Under the front edge of a sample deck we need a support that also anchors the door's balance spring.

Sizes in mm: x from the machine's centre, y back from the shut door's face, z up from the bench. The support stands on the base at z 20 and carries the deck's underside at z 55. Four M4 deck screws pass down through it into the base, at x ±35 and ±180, y 41. A hand may press the deck with 30 N.

One leg of the spring, 3.8 mm wire, comes from the front along y at x -139, z 43.5. With the door open it twists the support by 4.1 N m about the x direction.

The sill ends at y 35.5 and the heater boards begin at y 49.5. Two side supports, with outer faces at x ±210, start at y 46.5. Ethanol and spilt reagents can reach it. Quantity: 300 a year, one to a machine.

The gap between base and deck is 35 mm, so I stand a 35 x 10 mm flat bar of aluminium 6061-T6 on edge. It only has to be sawn to 420 mm, drilled in a jig and anodised. At that length its ends are flush with the side supports.

Ten millimetres fits between sill and heater boards, with 0.5 mm in front and 3.5 mm behind. The deck screws have 5 mm holes, which leave 2.5 mm of metal each side and let a long drill wander a little over 35 mm.

The spring decides more than the hand does. Its leg sits in a 3.9 mm cross hole through the full 10 mm, where the pressure peaks at about 6 x 4,100 / (3.8 x 10²) = 65 MPa, well below yield. The same torque tries to tip the bar over its lower edge, 5 mm from the screws. Even without help from the deck, the four would share 4,100 / 5 = 820 N, about 205 N each on average.

The cross hole lies 41 mm from the nearest screw, so the two do not meet.

CAD program (build123d, mm):

```python
"""Front bar. Its origin, the middle of its underside, stands at x 0, y 41, z 20 in the machine."""

from build123d import *

BACK = (0, 1, 0)
UP = (0, 0, 1)
STANDING = (Align.CENTER, Align.CENTER, Align.MIN)
CUT = Mode.SUBTRACT
THIN = 1
LOOSE_M4 = 5
BASE_Z = 10
BASE_T = 10
FLOOR = BASE_Z + BASE_T
DOOR_T = 9
TRIM_TAB = (169, 36)
HINGE_R = 5.5
HINGE = Vector(0, DOOR_T + HINGE_R, FLOOR + THIN + HINGE_R)
ANCHOR_S = 12
ANCHOR_L = 26
ANCHOR_END = 4
TORSION_R = 8
TORSION_HOLE = 3.9
TORSION = Vector(TRIM_TAB[0] - ANCHOR_END, DOOR_T + THIN + ANCHOR_S / 2, HINGE.Z + 1)
BAR_H = 35
BAR_T = 10
DECK_HALF = 212
DECK_LIP = 2
BAR_X = DECK_HALF - DECK_LIP - BAR_T / 2
FRONT_BAR_L = 2 * BAR_X + BAR_T
FRONT_BAR_HOLES = (-180, -35, 35, 180)
TORSION_RETURN = Vector(ANCHOR_L - TORSION.X, TORSION.Y, TORSION.Z + 2 * TORSION_R)  # where the door's balance spring turns back toward this bar, in the machine's coordinates


def on(point, way, x=None):
    """The place at point whose z runs along way."""
    return Plane(origin=point, x_dir=x, z_dir=way).location


def pegs(points, way, d, length, mode=Mode.ADD):
    with Locations(*[on(p, way) for p in points]):
        Cylinder(d / 2, length, align=STANDING, mode=mode)


def holes(points, way, d, depth):
    pegs(points, way, d, depth, CUT)


def deck_bar(length, spots):
    with BuildPart() as bar:
        Box(length, BAR_T, BAR_H, align=STANDING)
        holes([(x, 0) for x in spots], UP, LOOSE_M4, BAR_H)
    return bar.part


with BuildPart() as bar:
    add(deck_bar(FRONT_BAR_L, FRONT_BAR_HOLES))
    holes([(TORSION_RETURN.X, -BAR_T / 2, TORSION_RETURN.Z - FLOOR)], BACK, TORSION_HOLE, BAR_T)

result = bar.part
```
